- Turns with a laptop's lid inside a fixed leaf whose two curls grip it, and stops the lid at 135 degrees.
- Datum: hinge axis, x outward from the curls' inner end, y forward into the lid.
- Curls: bore 3.10 mm, from x = 0 to 6.1 and from 7.9 to 14. They spring open, and should resist with 0.30 to 0.40 N m. The inner one has a 2.3 mm slot along it; the leaf goes on over the shaft's outer end.
- Stop: with the lid shut, the leaf runs forward parallel to the lid, on its screen side (+z). So placed, between the curls the leaf's edge lies 0.6 mm forward of the axis, on a plate 1.55 to 2.55 mm out.
- Load against the stop: 1.65 N m.
- Lid bracket: an upright steel plate, x = -34 to -15.5, its face at y = 1.3, reaching 2.3 mm above the axis, with 1.6 mm rivet holes at x = -31.5, -27, -22.5 and -18.
- Near x = -5 it shares an opening with a 2.3 mm cable on its forward side; the opening runs from y = -1.7 to about 4.5.
- 200,000 a year.

Round journals, a lug and a flat tail in one small steel piece would take much machining. At this volume I metal injection mould it in 42CrMo4, harden it, grind the journals and blacken it.

The journals are 3.17 mm, 0.07 over the bore, so the curls stay sprung. A tapered lead-in at the end opens them during assembly.

The lug is 1.4 mm long in the 1.8 mm gap and 2.05 mm broad, so it passes the slot. It takes 1,650 / 2.05 = 805 N; its root bends at 805 × 0.55 / (1.4 × 2.05² / 6) = 450 MPa before the notch effect, which a 0.25 mm radius eases.

Inward of a 4 mm collar the shank is 2.6 mm thick and 3 high, which leaves the cable about 3 mm. Twisting gives it 1,650 / (0.216 × 3 × 2.6²) = 380 MPa of shear. The tail widens to 4.6 mm, so its flat bears on the bracket 2.3 mm either side of the rivets and carries the torque.

The part in CadQuery (millimetres):

```python
"""Right shaft."""

import cadquery as cq

OPENING = 135
BORE = 3.1
GRIP = 0.07  # the shaft springs the curls open by so much: 0.34 N m a hinge with grease of friction 0.06, and 0.28 at 0.05
LEAF_WIDTH = 14
KNUCKLE_GAP = 1.8
LUG = (1.4, 2.05, 2.7)
STOP_Y, LUG_R = 0.6, 0.25  # the leaf's edge that the lug meets, set back to clear the radius at the lug's root
COLLAR_D, COLLAR, COLLAR_SLOPE, SHANK = 4, (-3.8, -2.2), 0.8, (2.6, 3)
NECK_D, NECK_R, LEAD_IN = 3, 1, (0.6, 0.25)
TAIL, TAIL_HEIGHT = (-34, -15.5), 4.6
RIVET_HOLE = 1.6
RIVETS = (-31.5, -27, -22.5, -18)
KNUCKLE = (LEAF_WIDTH - KNUCKLE_GAP) / 2


def rounded(corners):
    """A face through corners (x, y, radius)."""
    points = [c[:2] for c in corners]
    face = cq.Sketch().polygon(points + points[:1])
    for x, y, radius in corners:
        if radius:
            face = face.reset().vertices(cq.NearestToPointSelector((x, y, 0))).fillet(radius)
    return face.reset()


stock = 0

journal, neck, collar, foot = (BORE + GRIP) / 2 + stock, NECK_D / 2, COLLAR_D / 2, COLLAR[0] - COLLAR_SLOPE
profile = rounded([
    (foot, 0, 0), (LEAF_WIDTH, 0, 0), (LEAF_WIDTH, BORE / 2 - LEAD_IN[1], 0), (LEAF_WIDTH - LEAD_IN[0], journal, 0),
    (KNUCKLE + KNUCKLE_GAP, journal, 0), (KNUCKLE + KNUCKLE_GAP, neck, 0), (KNUCKLE, neck, 0), (KNUCKLE, journal, 0),
    (0, journal, 0), (0, neck, 0),
    (COLLAR[1] + COLLAR_SLOPE, neck, NECK_R), (COLLAR[1], collar, 0), (COLLAR[0], collar, 0), (foot, collar - COLLAR_SLOPE, 0),
])
shaft = cq.Workplane("XY").placeSketch(profile).revolve(360, (0, 0, 0), (1, 0, 0))

# stop lug; it meets the leaf between the curls, so that they share its load
lug = (
    cq.Sketch()
    .circle(neck)
    .push([(STOP_Y - LUG[1] / 2, LUG[2] / 2)])
    .rect(LUG[1], LUG[2])
    .reset()
    .clean()
    .vertices(cq.NearestToPointSelector((STOP_Y, neck, 0)))
    .fillet(LUG_R)
    .reset()
)
shaft = shaft.union(
    cq.Workplane("YZ", origin=(LEAF_WIDTH / 2, 0, 0))
    .transformed(rotate=(0, 0, OPENING))
    .placeSketch(lug)
    .extrude(LUG[0] / 2, both=True)
)

# flat shank, and the tail for the rivets
high, low = TAIL_HEIGHT / 2, SHANK[1] / 2
half = [(sum(COLLAR) / 2, low, 0), (TAIL[1] + 2, low, 2), (TAIL[1], high, 1), (TAIL[0], high, 0.8)]
tail = (
    rounded(half + [(x, -z, r) for x, z, r in reversed(half)])
    .push([(x, 0) for x in RIVETS])
    .circle(RIVET_HOLE / 2, mode="s")
    .reset()
)
shaft = shaft.union(cq.Workplane("XZ").placeSketch(tail).extrude(SHANK[0] / 2, both=True))

result = shaft
```
